The output of this motor is a ring that rolls round a stator of four magnetic tips. Between steps, two neighbouring tips clamp it, and the flux returns from one to the other through the ring.

Heights are from the ring's seat, a flat phenolic land from 8.5 to 9.8 mm in diameter:

- The tips lie on a 7.925 mm circle, each 2.2 mm wide, from 0.6 to 2.8 mm high. From motor to motor the circle comes out up to 0.025 mm larger or smaller, and it is measured before the ring is reamed. The bore must be 0.075 mm larger than the measured circle.
- Each live tip delivers about 4.8 microweber.

The ring may be up to 11 mm across and 4 mm high. It is put on and taken off by hand from above, and the magnets must not draw it up off its seat. Its angle is read by eye from above. Torque reaches 1 N mm. We build 10 motors a year.

Mild steel S235 serves as the flux path and turns well. The bore, nominally 8.0 mm, is reamed in the same chucking as the outside, so the two run true. The reamer is chosen for each motor, from 7.97 to 8.03 mm, to leave 0.075 mm over its measured stator. An 8.0 mm H7 bore for all would leave anything from 0.05 to 0.115 mm.

The wall follows from the flux. The short way between two live tips is a quarter of the ring and takes about three quarters of the flux, 3.6 microweber. With a 9.8 mm outside the wall is 0.9 mm. Its weakest section, at the index mark, is 2.4 mm², which gives 1.5 T. A 0.7 mm wall would reach 1.9 T and choke the pull.

The ring is 3.0 mm high. A lead-in at the bottom, 0.3 mm wide and 0.6 mm high, guides it over the tips. The plain bore above runs from 0.6 to 3.0 mm, so it covers the tips and stands 0.2 mm above them. Its middle lies 0.1 mm above theirs, so the pull shouldn't lift the ring off its seat.

The index mark is a round-bottomed groove milled across the top of the wall, 0.2 mm deep and 1.0 mm wide.

The model, in FreeCAD:

```python
"""Rotor."""

import FreeCAD as App
import Part
from FreeCAD import Vector

ROTOR_D, ROTOR_BORE, ROTOR_HEIGHT = 9.8, 8.0, 3.0  # the bore is nominal: its reamer is chosen to suit the measured stator
ROTOR_LEAD_IN, ROTOR_LEAD_IN_LENGTH = 0.3, 0.6
INDEX_RADIUS = 0.75
INDEX_DEPTH = 0.2

rotor = Part.makeCylinder(ROTOR_D / 2, ROTOR_HEIGHT)
rotor = rotor.cut(Part.makeCylinder(ROTOR_BORE / 2, ROTOR_HEIGHT))
rotor = rotor.cut(Part.makeCone(ROTOR_BORE / 2 + ROTOR_LEAD_IN, ROTOR_BORE / 2, ROTOR_LEAD_IN_LENGTH))
index = Part.makeCylinder(
    INDEX_RADIUS,
    ROTOR_D,
    Vector(0, 0, ROTOR_HEIGHT + INDEX_RADIUS - INDEX_DEPTH),
    Vector(0, 1, 0),
)
rotor = rotor.cut(index).removeSplitter()

result = rotor
Part.show(result)
```
